- Datum: the shaft's foot, z = 0, upright; sizes in mm.
- It drives the lower of two coaxial rotors on a toy helicopter, and lets the upper rotor's shaft through.
- Upper rotor's shaft: 1.2 across, turning the other way inside it; they must not touch.
- Bearings: two brass bushes, bore 2.1, at z = 3 to 5 and 25 to 27.
- Drive gear: nylon, z = 0 to 2.8, bore 1.94 with a flat 0.9 from the axis up to z = 2.4.
- Rotor hub: nylon, from z = 34.9, bore 1.94, ending on the shaft's top at z = 43. The bore has a flat, 0.9 from the axis, over the last 2.3.
- Both are pushed on once and never come off.
- Torque: 7.2 mNm with the rotor blocked. Speed: 3,150 rpm.
- In a fall the hub passes on 18 N sideways, acting at z = 51.
- 200,000 a year.

A fall decides the section. The 18 N act 24 mm above the upper bush. A tube of 2.0 mm with a 1.5 mm bore has a section modulus of 0.537 mm³, so the stress is 18 × 24 / 0.537 = 800 MPa. That calls for hard-drawn stainless tube, which also runs clean in brass.

The 1.5 mm bore leaves 0.15 mm all round the inner shaft, and the outside runs with 0.1 mm of play in the bushes.

It is stock tube, cut to 43 mm. At each end a flat is ground 0.1 mm deep and 2.4 mm long, which leaves 0.15 mm of wall there. The flats carry torque into gear and hub and keep the two in line. They lie inside the tube's own diameter, so they pass through the bushes without touching them.

Both ends are also ground to a slim taper, 0.1 mm deep over 0.8 mm, because the nylon bores are 0.06 mm tight and would otherwise be shaved as they go on.

The model, in build123d:

```python
"""Outer shaft."""

from build123d import *

OUTER_GEAR_Z = 30
OUTER_D, OUTER_BORE, OUTER_TOP = 2, 1.5, 73
OUTER_FLAT = 0.9
OUTER_FLAT_L = 2.4
CUT = Mode.SUBTRACT


def block(x, y, z):
    return Solid.make_box(x[1] - x[0], y[1] - y[0], z[1] - z[0], Plane((x[0], y[0], z[0])))


def flat(at, z0, z1):
    """What a flat, facing +x, takes off a shaft or leaves standing in a bore."""
    return block((at, 2), (-2, 2), (z0, z1))


OUTER_L = OUTER_TOP - OUTER_GEAR_Z
OUTER_FLATS = [(0, OUTER_FLAT_L), (OUTER_L - OUTER_FLAT_L, OUTER_L)]
TUBE_POINT = (0.1, 0.8)  # its lead-ins: depth and length

with BuildPart() as shaft:
    with BuildSketch(Plane.XZ):
        r, (deep, long) = OUTER_D / 2, TUBE_POINT
        Polygon((OUTER_BORE / 2, 0), (r - deep, 0), (r, long), (r, OUTER_L - long), (r - deep, OUTER_L), (OUTER_BORE / 2, OUTER_L), align=None)
    revolve(axis=Axis.Z)
    add([flat(OUTER_FLAT, *span) for span in OUTER_FLATS], mode=CUT)

result = shaft.part
```
